A torsion spring sits round the hinge shaft of a motor-driven lid and needs a guide inside it, so that the coil can't tilt or drop onto the shaft. Distances run along the shaft from the inner face of the hinge bracket's cheek.

- Shaft: 16 mm, turning 75° each way as the lid moves.
- Plain bush: 18 mm outside, standing 9 mm out of the cheek.
- Lid stop: turns with the shaft, its face at 20.5 mm.
- Coil: fills nearly the whole length between cheek and stop. Its inside is 41.9 mm with the lid shut, when it is smallest.
- Spring's legs: with the lid shut the spring gives 2.25 N m. One leg bears on a fixed post with a lever of 30 mm, the other on a pin in the lid stop with 23.8 mm. The two forces on the spring point 56° apart.
- Outdoors under a cover, damp, −15 to 50 °C, without grease.
- 100 a year.

The guide keeps the coil off the shaft and takes the side force of its legs. With the lid shut these are pushed with 2250 / 30 = 75 N and 2250 / 23.8 = 95 N, 56° apart, which makes about 150 N together. Over the 10.6 mm of bore on the 16 mm shaft that is about 0.9 MPa, little for PA12, so a plain plastic drum will do. Printed in PA12 it needs no tool for 100 a year, slides dry on steel and doesn't rust.

It is 38 mm outside. With the lid shut the coil's inside is still almost 4 mm wider, so the spring leans on one side of the drum but winds up without gripping it.

The length is 19.9 mm in a gap of 20.5, which leaves 0.6 mm of play between the cheek and the turning stop. The bore is 16.5 mm, loose on the shaft.

The bush takes up the outer half of the space, so a recess of 18.6 mm, 9.3 mm deep, goes over it. The drum can then touch the cheek before it touches the bush's end. Edges have 0.5 mm chamfers for easy threading.

The model, in OpenSCAD:

```openscad
// Spring arbor. Z = 0 is the end at the lid stop; Z points to the cheek.

$fn = 96;

hinge_d = 16;
arbor_d = 38;
arbor_l = 19.9;
arbor_bore = hinge_d + 0.5;
arbor_recess = [18.6, 9.3];  // diameter, depth; the recess goes over the bush
edge_chamfer = 0.5;

module arbor() {
    r = arbor_d / 2;
    bore_r = arbor_bore / 2;
    recess_r = arbor_recess[0] / 2;
    recess_z = arbor_l - arbor_recess[1];
    c = edge_chamfer;

    rotate_extrude()
        polygon([
            [bore_r + c, 0],
            [r - c, 0],
            [r, c],
            [r, arbor_l - c],
            [r - c, arbor_l],
            [recess_r + c, arbor_l],
            [recess_r, arbor_l - c],
            [recess_r, recess_z],
            [bore_r, recess_z],
            [bore_r, c]
        ]);
}

arbor();
```
